The front of a 1U splice drawer holds twelve bought LC duplex adapters and two turn locks. Positions are from the centre plane, the box's underside and the panel's back. Each adapter has a body 9.3 mm wide and 13 high, a 22 mm high flange that sits behind the panel, and two 1.8 mm screws 18 apart; fingers need 20 mm between bodies. The locks turn 90 degrees on axes 209 out and 23 up. Each has a 17 mm head, a 7 mm shank, a key 2 mm wide reaching 4.9 from the axis within the panel's thickness, and a rear disc with 1.6 mm pips at 7.3 mm radius, 45 degrees off the upright. The drawer offers M3 threads 209 out and 9 up, and its pan's underside is 2 up, starting 13 back. The housing's roof is 41.8 up, in a 44.45 mm rack unit. The housing is 436 wide; at its mouth a ledge on each side, 0.8 to 1.8 up, reaches in to 198 from the centre, and with the drawer shut its floor, 0.8 thick, starts 24 back. Any port may be pushed with 20 N. 4,000 a year, indoors.

Twelve adapters have to fit between lock heads that begin 200.5 mm from the centre. At 35 mm pitch the last body ends at 197.2, and 25.7 mm stays free between neighbours. Cut-outs of 9.7 x 13.4 leave 0.2 mm round each body.

The panel is 1.0 mm DC01, turret-punched, folded and powder-coated. Its bottom flange, 21 mm deep, makes it stiff: a 20 N push at mid-span between the screws gives 2.1 N·m, and the flange alone would carry that at 28 MPa. It also runs 7 mm under the pan, 0.2 below it, and bears there when the panel is pulled up. The top flange covers the roof's edge with 0.8 mm clearance.

Each lock hole of 7.5 mm opens into a quadrant, whose two straight edges stop the key at 0 and 90 degrees. Four 1.8 mm holes round it catch the disc's pips at both ends. The M3 screws are countersunk.

CAD program (CadQuery, mm):

```python
"""Front panel. Its back lies at y = 0."""

import cadquery as cq

SIDES = (-1, 1)
T, BEND_R = 1.0, 1.0  # sheet of housing, drawer and panel, and its inside radius
CORNER_R, RELIEF_W = 2, 1.5
RACK_H = 43.6
PANEL_W, PANEL_TOP_D = 435, 9.5
SILL_X, SILL_Z, SILL_D = 197, 0.8, 21  # the bottom flange runs on under the pan's hem, and bears there when the panel is pulled
PORTS, PORT_PITCH, PORT_Z = 12, 35, 20
CUTOUT, FLANGE_PITCH, FLANGE_SCREW_HOLE = (9.7, 13.4), 18, 2.4  # SC simplex footprint
LOCK_X, LOCK_Z, LOCK_HOLE = 209, 23, 7.5
SCREW_Z = 9
SCREW_HOLE = 3.6
SINK_D = 5.1
LOCK_TURN = 90
KEYWAY_R = 5.2
KEYWAY_BACK = 1.05
PIP_R = 7.3
PIP_HOLE = 1.8
PORT_XS = [(i - (PORTS - 1) / 2) * PORT_PITCH for i in range(PORTS)]


def folded(start, outside, depth, t=T, r=BEND_R):
    """The section of a bent sheet: a wall from height start, and a flange with its outer face at height outside."""
    up = 1 if outside > start else -1
    bend, inside = outside - up * (r + t), outside - up * t
    return (
        cq.Workplane("YZ")
        .moveTo(-t, start)
        .lineTo(-t, bend)
        .tangentArcPoint((r, outside), relative=False)
        .lineTo(depth, outside)
        .lineTo(depth, inside)
        .lineTo(r, inside)
        .tangentArcPoint((0, bend), relative=False)
        .lineTo(0, start)
        .close()
    )


def keyway():
    """The corners of the quadrant in which a stud's key turns, about its axis; the third is rounded."""
    return [(-KEYWAY_BACK, -KEYWAY_BACK), (KEYWAY_R, -KEYWAY_BACK), (KEYWAY_R, KEYWAY_R), (-KEYWAY_BACK, KEYWAY_R)]


root = SILL_Z + T + BEND_R + T
quadrant = (
    cq.Workplane("XZ")
    .polyline(keyway())
    .close()
    .extrude(T)
    .edges("|Y")
    .edges(">(1, 0, 1)")
    .fillet(KEYWAY_R)
)

panel = (
    folded(0, RACK_H, PANEL_TOP_D - T)
    .extrude(PANEL_W / 2, both=True)
    .edges("(|Z and >Y) or (|Y and <Z)")
    .fillet(CORNER_R)
)

# Bottom flange, between two reliefs
panel = panel.cut(
    cq.Workplane("XY").box(2 * (SILL_X + RELIEF_W), 2 * T, root, centered=(True, True, False))
)
panel = panel.union(folded(root, SILL_Z, SILL_D - T).extrude(SILL_X, both=True))

cutouts = cq.Workplane("XZ").pushPoints([(x, PORT_Z) for x in PORT_XS]).rect(*CUTOUT).extrude(T)
flange_holes = (
    cq.Workplane("XZ")
    .pushPoints([(x, PORT_Z + s * FLANGE_PITCH / 2) for x in PORT_XS for s in SIDES])
    .circle(FLANGE_SCREW_HOLE / 2)
    .extrude(T)
)
panel = panel.cut(cutouts).cut(flange_holes)

for s in SIDES:
    lock = cq.Workplane("XZ", origin=(s * LOCK_X, 0, LOCK_Z))
    panel = panel.cut(lock.circle(LOCK_HOLE / 2).extrude(T))
    panel = panel.cut(lock.polarArray(PIP_R, 45, 360, 4).circle(PIP_HOLE / 2).extrude(T))
panel = panel.cut(quadrant.translate((-LOCK_X, 0, LOCK_Z)))
panel = panel.cut(quadrant.rotate((0, 0, 0), (0, -1, 0), LOCK_TURN).translate((LOCK_X, 0, LOCK_Z)))

panel = (
    panel.copyWorkplane(cq.Workplane("XZ", origin=(0, -T, 0)))
    .pushPoints([(s * LOCK_X, SCREW_Z) for s in SIDES])
    .cskHole(SCREW_HOLE, SINK_D, 90, depth=2 * T)
)

result = panel
```
